Inside the rear bell of a 24 V stepper motor, soldered wire ends, 0.31 mm thick, lie on a board whose face is 0.9 mm from bare aluminium. Put something between them that cannot shift.

Positions are from the shaft axis, y toward the socket. The bell's floor is flat between radius 14.5 mm, where the hub's fillet ends, and 17.6 mm, where the screw bosses begin. Toward the socket the floor runs on to y = 20.8, and there it is free for 19.6 mm across, between two plastic legs. The six solder joints lie at y = 20.6, out to 6.25 mm on each side of the middle. Their wires come through notches in the board, between y = 15.7 and 18. Leave what air you can over the joints.

It stays dry, but warm from the winding. The line places 100,000 a year by hand.

A flat sheet is enough, since the floor is flat and the gap only 0.9 mm. Polyester film 0.2 mm thick insulates 24 V easily and leaves 0.9 − 0.31 − 0.2 = 0.39 mm of air over the wires.

The ring is 34.8 mm outside and 29.6 inside. It therefore lies between the hub's fillet and the bosses with 0.2 to 0.3 mm to spare at each, and the hub centres it for the hand that places it. Toward the socket a tab 18 mm wide runs out to y = 20.7. That covers the floor behind all six joints, almost to the bell's edge, and passes between the legs with 0.8 mm a side.

It is cut on a steel-rule die, the cheapest tool for such an outline, with the tab's outer corners rounded to 0.5 mm. The film is self-adhesive, so it stays put while the motor is built on top of it.

The model, in build123d:

```python
"""Film ring."""

from build123d import *

FILM_D, FILM_HOLE, FILM_T, FILM_TAB_W, FILM_TAB_TO = 34.8, 29.6, 0.2, 18, 20.7
LABEL_ROUND = 0.5


def film_outline():
    with BuildSketch() as outline:
        Circle(FILM_D / 2)
        Rectangle(FILM_TAB_W, FILM_TAB_TO, align=(Align.CENTER, Align.MIN))  # covers the solder
        fillet(outline.vertices().filter_by(lambda v: v.Y > 1), LABEL_ROUND)
    return outline.sketch


with BuildPart() as film:
    extrude(film_outline(), amount=FILM_T)
    Hole(FILM_HOLE / 2)

result = film.part
```
